- Sits between the two palm plates of a rover's gripper. It keeps them apart, stops the drive nut when the jaws are fully open, and steadies the tip of the lead screw.
- Datum: the gripper's axis, x forward.
- Plates: 8 mm acrylic with inner faces 15.4 mm apart, 4.5 mm holes at x = 70 and 90 on the axis, front edge at x = 100.
- Nut: its front face reaches x = 58.2 with the jaws open, and pushes with up to 300 N.
- Screw tip: 4 mm across, turning, from x = 57 to 64.
- Links, 15 mm thick, swing on both sides. Between x = 58 and 100 they come no nearer than 15 mm to the axis.
- Dry, dusty work. One a year.

Three jobs meet in one small block. Acrylic matches the plates, and milling gives the exact thickness: 15.4 mm leaves the 15 mm links 0.2 mm of play on each side.

The rear face lies at x = 58.2, where the nut arrives with the jaws open, and the front is flush with the plates at x = 100. A width of 20 mm stays 5 mm clear of the links. The nut's 300 N spread over some 240 mm² of the rear face, or about 1.3 MPa. Two M4 bolts through 4.5 mm holes take it on into the plates.

A 4.1 mm hole, 7 deep, in the rear face is a plain bearing for the screw's tip, with more than 1 mm left ahead of it. The front face has a shallow 8 mm recess. Corners are rounded, 4 mm at the front and 1 mm at the rear.

The model, in FreeCAD:

```python
"""Palm block."""

import math
import FreeCAD as App
import Part
from FreeCAD import Vector

X = Vector(1, 0, 0)
Z = Vector(0, 0, 1)
CLEAR = {2: 2.4, 2.5: 2.9, 3: 3.4, 4: 4.5, 5: 5.5, 6: 6.6, 6.35: 6.8}
JAW_GAP = 15.4
JAW_LINK = 72
DRIVE_PIVOT = (36, 48)
JAW_LEVER = 36
LEVER_ANGLE = -98
JAW_OPENING = 90
PAD_Y = -37.5
YOKE = (19, 31)
PALM_NOSE = 100
PALM_BLOCK_HOLES = [(70, 0), (90, 0)]
JAW_WIDE = math.degrees(math.asin((JAW_OPENING / 2 - DRIVE_PIVOT[1] - PAD_Y) / JAW_LINK))


def drill(shape, d, depth, way, mouths, blind=False):
    for mouth in mouths:
        tool = Part.makeCylinder(d / 2, depth, mouth, way)
        if blind:
            tool = tool.fuse(Part.makeCone(d / 2, 0, 0.3 * d, mouth + way * depth, way))
        shape = shape.cut(tool)
    return shape


def round_corners(shape, x, radius):
    """Rounds the upright edges at x."""
    edges = [e for e in shape.Edges if abs(e.CenterOfMass.x - x) < 1e-3 and abs(e.CenterOfMass.z) < 1e-3]
    return shape.makeFillet(radius, edges)


def yoke_x(angle):
    return DRIVE_PIVOT[0] + JAW_LEVER * math.cos(math.radians(angle + LEVER_ANGLE))


PALM_BLOCK_X = yoke_x(JAW_WIDE) + YOKE[0] / 2  # the stop of the open jaws

stop = Part.makeBox(PALM_NOSE - PALM_BLOCK_X, 20, JAW_GAP, Vector(PALM_BLOCK_X, -10, -JAW_GAP / 2))
stop = round_corners(stop, PALM_BLOCK_X, 1)
stop = round_corners(stop, PALM_NOSE, 4)
stop = drill(stop, CLEAR[4], JAW_GAP, Z, [Vector(x, y, -JAW_GAP / 2) for x, y in PALM_BLOCK_HOLES])
stop = drill(stop, 4.1, 7, X, [Vector(PALM_BLOCK_X, 0, 0)], blind=True)
stop = drill(stop, 8, 3, -X, [Vector(PALM_NOSE, 0, 0)], blind=True)

result = stop
Part.show(result)
```
